Air and dirt enter a small vacuum robot through this part, which leads them from the floor into a removable bin. Heights are in mm from the floor. It sits in an opening 53.1 × 9.1 with rounded corners, in a base plate that lies between 5 and 6.5, and must go in without tools. The bin is set down on it from above, many times; its inlet is 39.6 × 7.0 at height 8.3 and narrows at 15 degrees to 38 × 5.4 at 11.3. The wheel well, a round wall of 27.7 radius whose rounded foot reaches 28.4, stands ahead, its axis 33 in front of the opening's middle. Dirt must not slip away to the rear, yet on a floor that rises by 1 the part may lift the robot with no more than 0.5 N. Yearly quantity: 100,000.

Three jobs need softness: sealing to the bin, snapping into the base and folding on a rise. One moulding in TPE of 60 Shore A does all three.

A 1.3 mm flange lies on the base plate, and a bead at the front and ends, 0.55 mm a side larger than the opening, grips below it, as on a grommet. The spigot on top follows the inlet's 15 degree taper with 0.15 mm of squeeze a side, so the bin seals as it is set down and comes free at once. Inside, the way narrows from 50 × 6 mm to 37.2 × 4.6 mm at the spigot's top.

The front and end walls stop 2.5 mm above the floor and let dirt in. The rear wall is a separate lip, 50 mm wide and 0.6 mm thick at the tip, that hangs to 0.1 mm above the floor. It is as wide as the mouth, because a lip of 46 mm, with slits between it and the end walls, would leave 2 mm open at each end, where dirt can slip away to the rear. The rear corners of the end walls are cut away instead, so that the lip folds freely, and it clears the rounded corners of the base's opening by 0.3 mm. I estimate 0.33 N, still to be tested.

The model, in build123d:

```python
"""Mouth. The suction mouth, of 60 Shore A. It snaps into the base like a grommet; its soft spigot seals in the bin's inlet.
Its rear wall is a thin wiper lip, which hangs free from the flange and folds on a rise in the floor, so that the wheels keep their load.
z = 0 is the floor and +y the front; the middle of the base's opening lies at x = 0, y = 37."""

import math
from build123d import *

THIN = 1.5  # base plate, and the mouth's walls
DRAFT = 0.7  # degrees, on flange and walls
LEAST_DRAFT = 0.55  # degrees, on the wiper lip
CORNER_R = 0.7
BASE_Z = 5
FLOOR_Z = BASE_Z + THIN
SWIVEL_Y = 70
WELL_D = 52.4
SLOT_W, SLOT_L, SLOT_Y, MOUTH_Z, MOUTH_BEAD, FLANGE_T = 50, 6, 37, 2.5, 0.6, 1.3
LIP_W, LIP_T, LIP_Y, LIP_Z, LIP_SLIT = SLOT_W, 0.6, 33.8, 0.1, 1  # the wiper lip, with its thickness at the tip and the gap ahead of it
CHIMNEY_W = 38
CHIMNEY_L = 5.4
BIN_Z = 8.3
SOCKET_DEPTH = 3
SPIGOT_TAPER = 15
SPIGOT_SQUEEZE = 0.15


def lean(height, angle=DRAFT):
    return height * math.tan(math.radians(angle))


SWIVEL = (0, SWIVEL_Y)
CUT = Mode.SUBTRACT


def prism(outline, root, tip, draft=DRAFT):
    """The outline at height root, drawn to height tip and narrowing on the way."""
    solids = [Solid.extrude_taper(face if face.normal_at().Z > 0 else -face, (0, 0, abs(tip - root)), draft) if draft
              else Solid.extrude(face, (0, 0, abs(tip - root))) for face in outline.faces()]
    return [Pos(0, 0, root) * (s if (tip > root) == (s.center().Z > 0) else s.mirror(Plane.XY)) for s in solids]


def drafted(outline, root, tip, draft=DRAFT, mode=Mode.ADD):
    add(prism(outline, root, tip, draft), mode=mode)


def cones(places, root, tip, d, draft=DRAFT):
    """Round pegs, d across at the root."""
    h, way = abs(tip - root), math.copysign(1, tip - root)
    planes = [Plane((x, y, root), x_dir=(1, 0, 0), z_dir=(0, 0, way)) for x, y in places]
    return [Solid.make_cone(d / 2, d / 2 - lean(h, draft), h, p) if draft else Solid.make_cylinder(d / 2, h, p) for p in planes]


def pegs(places, root, tip, d, draft=DRAFT, mode=Mode.ADD):
    add(cones(places, root, tip, d, draft), mode=mode)


def holes(places, mouth, end, d, draft=0):
    pegs(places, mouth, end, d, draft, CUT)


def plate(w, l, r=0, at=(0, 0), turn=0):
    """A rectangle with corners of radius r."""
    with BuildSketch(mode=Mode.PRIVATE) as outline:
        with Locations(at):
            RectangleRounded(w, l, r, rotation=turn) if r > 0 else Rectangle(w, l, rotation=turn)
    return outline.sketch


def slot_outline(grow=0):
    return plate(SLOT_W + 2 * grow, SLOT_L + 2 * grow, 2 + grow, (0, SLOT_Y))


SPIGOT_Z0 = FLOOR_Z + FLANGE_T
SPIGOT_Z1 = BIN_Z + SOCKET_DEPTH - 0.4


def chimney_outline(grow=0, ahead=0):
    return plate(CHIMNEY_W + 2 * grow, CHIMNEY_L + 2 * grow + ahead, 1.5 + grow, (0, SLOT_Y + ahead / 2))


def inlet_taper(z):
    """How much wider, on each side, the bin's conical inlet is at this height than at its narrow end."""
    return lean(BIN_Z + SOCKET_DEPTH - z, SPIGOT_TAPER)


def mouth_room():
    with BuildPart() as room:
        loft([Pos(0, 0, MOUTH_Z) * slot_outline(), Pos(0, 0, SPIGOT_Z0 - 0.5) * chimney_outline(-0.3),
              Pos(0, 0, SPIGOT_Z1) * chimney_outline(-0.4)], ruled=True)
    return room.part


lip_root, window = LIP_T + 2 * lean(FLOOR_Z - LIP_Z, LEAST_DRAFT), 2 * (THIN + LIP_SLIT)
with BuildPart() as mouth:
    drafted(plate(SLOT_W + 7, SLOT_L + 5.5, 2, (0, SLOT_Y - 0.65)), FLOOR_Z, SPIGOT_Z0)
    holes([SWIVEL], SPIGOT_Z0, FLOOR_Z, WELL_D + 2 * (THIN + CORNER_R), DRAFT)  # clears the foot of the wheel well
    drafted(chimney_outline(inlet_taper(SPIGOT_Z0) + SPIGOT_SQUEEZE), SPIGOT_Z0, SPIGOT_Z1, SPIGOT_TAPER)
    drafted(slot_outline(THIN), FLOOR_Z, MOUTH_Z)
    drafted(slot_outline(THIN + MOUTH_BEAD), BASE_Z - 0.05, MOUTH_Z + 0.5, 25)
    add(mouth_room(), mode=CUT)
    drafted(plate(SLOT_W + 6, window, 0, (0, LIP_Y + lip_root / 2 + LIP_SLIT - window / 2)), MOUTH_Z, FLOOR_Z,
            mode=CUT)  # takes the end walls' rear corners too, so that the lip folds freely
    drafted(plate(LIP_W, lip_root, 0, (0, LIP_Y)), FLOOR_Z, LIP_Z, LEAST_DRAFT)

result = mouth.part
```
